Each side of the robot has a removable bumper: a backing board, two 63.5 mm foam tubes one above the other, and a 1 mm cloth cover stretched round all of it. Please do the board. The rules ask for wood, 127 mm high and 19 mm thick.

It lies against the frame's side rail, 25.4 mm high, whose centre line is 19.8 mm below the board's. With the cross members' ends, that side of the frame is 706.4 mm long. The cloth wraps round the board's front end, which must stay within the frame's. At the rear the board stops level with the frame, and a foam block carries on.

Two M6 screws come out through the rail, 120 mm to each side of the board's middle, and reach 14.6 mm beyond it. They are undone by hand from inside the frame.

A collision puts about 2.7 kN on the foam. Two boards make a set for the one robot.

Most of the board stands above its rail, so it works as a short shelf. Half the blow, 1.35 kN, comes through the upper foam tube, 39 mm above the rail's top edge. Even if only 200 mm of the length shares it, the stress is 4.4 MPa. Plywood takes that in both directions, while a solid plank could split along its grain.

The length is 705.4 mm: the frame's, less 1 mm at the front for the cloth. The corners are rounded to 10 mm so that they don't cut the cover.

For the screws I use pronged tee nuts, pressed in from the foam side. Each has a 7.5 mm hole and a recess 20 mm across and 1.5 mm deep, so its flange lies flush under the foam.

A router cuts outline, holes and recesses in one set-up. Paint keeps damp out.

The part in build123d (millimetres):

```python
"""Side bumper board. x points up and y runs along the board, both from its middle; z runs from the rail's side, at 0, out to the foam."""

from build123d import *

LOW = (Align.CENTER, Align.CENTER, Align.MIN)
CUT = Mode.SUBTRACT
TUBE = 25.4
HALF = TUBE / 2
AXLE_Z = 76.2
NOSE_Y = -351
TAIL_Y = 330  # centre line of the frame's rear cross member
BASE_BACK = TAIL_Y + HALF
BOARD, BUMPER_H, BUMPER_Z, CLOTH = 19, 127, 96, 1
SIDE_BOLTS = (-120, 120)
SIDE_BOARD = BASE_BACK - NOSE_Y + HALF + CLOTH  # it ends with the frame, and foam fills the rear corner
BUMPER_END = 10
TEE_NUT = (19, 1.5, 7.5, 11)  # flange, its thickness, barrel, length


def disc(d, z0, z1, mode=Mode.ADD, at=((0, 0),)):
    """Cylinders along z in the piece being built."""
    with Locations(*[(x, y, z0) for x, y, *_ in map(tuple, at)]):
        Cylinder(d / 2, z1 - z0, align=LOW, mode=mode)


length = SIDE_BOARD
bolts = SIDE_BOLTS

spots = [(AXLE_Z - BUMPER_Z, v) for v in bolts]
with BuildPart() as board:
    with BuildSketch():
        RectangleRounded(BUMPER_H, length - 2 * CLOTH, BUMPER_END)
    extrude(amount=BOARD)
    disc(TEE_NUT[2], 0, BOARD, CUT, spots)
    disc(TEE_NUT[0] + 1, BOARD - TEE_NUT[1], BOARD, CUT, spots)

result = board.part
```
